This small holder centres an angle sensor's board on the end of a fixed wheel shaft, facing a magnet that turns with the wheel. The shaft's end face is the datum. The shaft is 11.99 mm across with a 7 mm bore, out of which a 1.8 mm lead comes to the board. The board is 11.4 mm round and 0.8 mm thick, with two opposite notches, 2.2 mm wide and 0.9 mm deep. Its inner face belongs 3 mm from the datum, and four wires are soldered to that face 4 mm from the axis. The magnet's face is at 5.5 mm. During assembly a bearing of 12 mm bore slides over everything on the shaft's end. Only the board's own weight loads the part. 600 are used a year.

Everything must pass through a 12 mm bearing, so the outside is 11.4 mm, with 0.3 mm to spare all round. A spigot, 6.8 mm across and 6 mm long, goes into the shaft's bore and is long enough to stand straight while the glue sets.

Above it is a cup with a 1 mm wall and a 1 mm floor. Its rim carries the board at 3 mm, and the 2 mm of depth inside leaves room for the four solder joints. Two lugs rise 0.8 mm from the rim, flush with the board's outer face. They fit its notches with 0.1 mm of play, so they centre it and set its angle without reaching toward the magnet. With that play they can't keep it from sliding off, so the board is glued to the rim. A 3.5 mm hole passes the lead.

Walls this thin would be fiddly to machine. The piece is printed from PA12 powder, which needs no mould for 600 a year.

CAD program (build123d, mm):

```python
"""Encoder carrier."""

from build123d import *

LEAD_IN = 0.3
SMALL_BOARD_T = 0.8
CARRIER_D, CARRIER_H, CARRIER_WALL, CARRIER_SPIGOT, CARRIER_BORE = 11.4, 3, 1, (6.8, 6), 3.5  # the outer bearing passes over it
LUG_DEPTH = 0.8
LUG_W = 2


def half_section(*points):
    """A closed outline (radius, height), to revolve about z."""
    with BuildSketch(Plane.XZ) as section:
        Polygon(*points, align=None)
    return section.sketch


bore, (spigot_d, spigot_l), rim, top = CARRIER_BORE / 2, CARRIER_SPIGOT, CARRIER_D / 2, CARRIER_H + SMALL_BOARD_T
with BuildPart() as carrier:
    revolve(half_section((bore, -spigot_l), (spigot_d / 2 - LEAD_IN, -spigot_l), (spigot_d / 2, LEAD_IN - spigot_l), (spigot_d / 2, 0), (rim, 0),
                         (rim, top), (rim - CARRIER_WALL, top), (rim - CARRIER_WALL, CARRIER_WALL), (bore, CARRIER_WALL)), Axis.Z)
    with BuildSketch(Plane.XY.offset(CARRIER_H)):  # the board's seat
        Circle(rim + 1)
        with PolarLocations(rim, 2):
            RectangleRounded(2 * LUG_DEPTH, LUG_W, 0.5, mode=Mode.SUBTRACT)
    extrude(amount=SMALL_BOARD_T, mode=Mode.SUBTRACT)

result = carrier.part
```
